A lifting arm of 90 mm square S355 tube, 6 mm wall, stops 30 mm short of its outer pivot pin. Design the end that bridges this gap and holds the pivot. Origin: the pin's axis. Two needle cups, 52 mm outside by 25 mm wide, press in from the sides with 4 mm seals outside them, and each may carry 30 kN. The head works between two plates 100 mm apart, where shims, thrust washers and play leave 93.6 mm. Ahead stands the flat, vertical face of a housing, 40 mm from the pin. It stays vertical while the arm tilts 30° up and down, and the head must never touch it. The arm also twists with 1,660 N m. Make 40 a year, for indoor use.

A square end would strike the housing: a corner 38 mm ahead and 45 mm up moves to 55 mm ahead at 30° of tilt. So the nose is a 38 mm radius round the pin, with flanks sloped to suit 30°. At either end of travel a flank lies parallel to the housing, 2 mm away.

The head is a solid S355 block, because it must pass the twist from two cups into the tube's four walls. It is 93.6 mm wide, the full room left between the plates, which sets the cups as far apart as possible. The 51.97 mm bore grips them by 0.03 mm and leaves about 12 mm of steel at the nose.

At the back, a 77.6 mm square spigot, 8 mm long, enters the tube with 0.2 mm all round. It locates the head and backs a full butt weld. The block is milled half from each side, then faced and bored on the welded arm.

CAD program (build123d, mm):

```python
"""Arm head. Its spigot backs a full butt weld, for which the tube's end is bevelled by hand"""

import math
from build123d import *

LEAD_IN = 0.5
WELD_GAP = 0.2
LIFT = 30  # each way from level
SEAT_GRIP = 0.03
LIGHT_NEEDLES = dict(bore=25, od=32, width=20, count=34)
HEAVY_NEEDLES = dict(bore=45, od=52, width=25, count=59)
BOSS_L = 93.6
NEEDLE_SEAT, ARM_SEAT = [size["od"] - SEAT_GRIP for size in (LIGHT_NEEDLES, HEAVY_NEEDLES)]
ARM, ARM_WALL, ARM_R = 90, 6, 10
NOSE_R, HEAD_BACK, HEAD_SPIGOT_L = 38, 30, 8  # the solid head at the elbow


def cos(degrees):
    return math.cos(math.radians(degrees))


def tan(degrees):
    return math.tan(math.radians(degrees))


def outline(corners):
    """A face through (x, y, corner radius) points."""
    with BuildSketch() as face:
        Polygon(*[c[:2] for c in corners], align=None)
        for x, y, radius in corners:
            if radius:
                fillet(face.vertices().sort_by_distance((x, y, 0))[0], radius)
    return face.sketch


HEAD_SPIGOT = ARM - 2 * (ARM_WALL + WELD_GAP)


def head_outline(back):
    """Its flanks clear the elbow housing at both ends of the lift."""
    apex = NOSE_R / cos(LIFT)
    corner = apex - ARM / 2 * tan(LIFT)
    return outline([(-back, -ARM / 2, 0), (corner, -ARM / 2, 6), (apex, 0, NOSE_R), (corner, ARM / 2, 6), (-back, ARM / 2, 0)])


with BuildPart() as head:
    extrude(head_outline(HEAD_BACK), amount=BOSS_L / 2, both=True)
    with BuildSketch(Plane.YZ.offset(-HEAD_BACK)):
        RectangleRounded(HEAD_SPIGOT, HEAD_SPIGOT, ARM_R - ARM_WALL)
    extrude(amount=-HEAD_SPIGOT_L)
    Hole(ARM_SEAT / 2)
    chamfer(head.edges().filter_by(GeomType.CIRCLE).filter_by(lambda edge: edge.is_closed), LEAD_IN)

result = head.part
```
